- A servo motor sits under a gear whose wave generator is wider than the motor's centring boss. This part centres the motor in the larger bore and keeps the gear's grease up at the teeth.
- Heights count from the motor's face. The boss is 30 mm across and 2.5 high; the 8 mm shaft has its own seal and, from 7 to 22, a key 3 mm wide that reaches 5.2 mm from the axis.
- The housing's bore is 34.5 mm, widened to 36.2 over the lowest 2.5 mm. Play in it: 0.01 mm at most.
- The generator's hub, 14.6 mm across, turns at up to 3,000 rpm and begins at 15.
- Two O-rings of 1.5 mm cord seal the part: one of 32 mm bore to the housing, one of 27 to the boss's end face.
- The motor's torque goes through its own screws.
- 300 a year, at 15 to 35 °C.

Left open, the bore under the gear would swallow grease that the teeth need. So the ring is also a plug: it rises to 14.5 mm, 0.5 below the turning hub, and takes up about 9 cm³ (821 mm² x 10.9 mm). Only a 12 mm hole stays open, 2 mm clear of the shaft and 0.6 mm clear of the corners of its key, which turn at a radius of 5.4 mm.

The body is 34.49 mm for the 34.5 mm bore. A collar, 36 x 2.5 mm, fills the widened mouth, and the motor's face holds it there.

Both O-rings get the same gap of 1.15 mm, which squeezes a 1.5 mm cord by 23%. One lies in a groove 2 mm wide round the body. The other lies above the boss, where the 30 mm seat is 3.65 deep and the boss only 2.5.

The ring is round throughout, so I turn it from aluminium bar. The motor's seat is bored while a collet grips the finished body, which keeps the two on one axis.

CAD program (build123d, mm):

```python
"""Pilot ring. Centres the motor in a bore that the wave generator can pass, and fills it: sealed to both, it keeps the grease up at the teeth."""

import math
from build123d import *

EDGE = 0.3  # broken edge and lead-in of turned pieces
CLOSE_FIT = 0.005  # play of the body in the housing's bore, on each side
MOTOR_PILOT = 30
MOTOR_PILOT_H = 2.5
MOTOR_SHAFT_D = 8
ADAPTER_BORE = 34.5
PILOT_RING_D = 36
PILOT_RING_T = 2.5
PILOT_RING_H, PILOT_SEAL_UP, GREASE_SEAL_GAP, GREASE_GROOVE_W = 14.5, 7, 1.15, 2  # the room above the ring is packed with grease; gap and groove for O-rings of 1.5


def turned_outline(z, outside, inside=None, edge=EDGE):
    """Corners (r, height above z) of a half section. outside, inside: steps (diameter, top) upward from z. Square outer corners are broken."""
    def side(steps):
        starts = [z] + [top for _, top in steps]
        return [(d / 2, h - z) for (d, top), start in zip(steps, starts) for h in (start, top)]

    corners, broken = side(outside) + side(inside or [(0, outside[-1][1])])[::-1], []
    for a, b, c in zip(corners[-1:] + corners, corners, corners[1:] + corners[:1]):
        convex = (b[0] - a[0]) * (c[1] - b[1]) > (b[1] - a[1]) * (c[0] - b[0])
        if edge and convex and b[0] and min(math.dist(a, b), math.dist(b, c)) > 3 * edge:
            broken += [tuple(q + (p - q) * edge / math.dist(n, b) for p, q in zip(n, b)) for n in (a, c)]
        else:
            broken.append(b)
    return broken


def half_section(corners):
    return Face(Wire.make_polygon([(r, 0, z) for r, z in corners]))


def turned(z, outside, inside=None, edge=EDGE):
    return half_section(turned_outline(z, outside, inside, edge))


pilot, groove = ADAPTER_BORE - 2 * CLOSE_FIT, ADAPTER_BORE - 2 * GREASE_SEAL_GAP
with BuildPart() as ring:
    revolve(turned(0, [(PILOT_RING_D, PILOT_RING_T), (pilot, PILOT_SEAL_UP - GREASE_GROOVE_W / 2), (groove, PILOT_SEAL_UP + GREASE_GROOVE_W / 2), (pilot, PILOT_RING_H)],
                   [(MOTOR_PILOT, MOTOR_PILOT_H + GREASE_SEAL_GAP), (MOTOR_SHAFT_D + 4, PILOT_RING_H)]))

result = ring.part
```
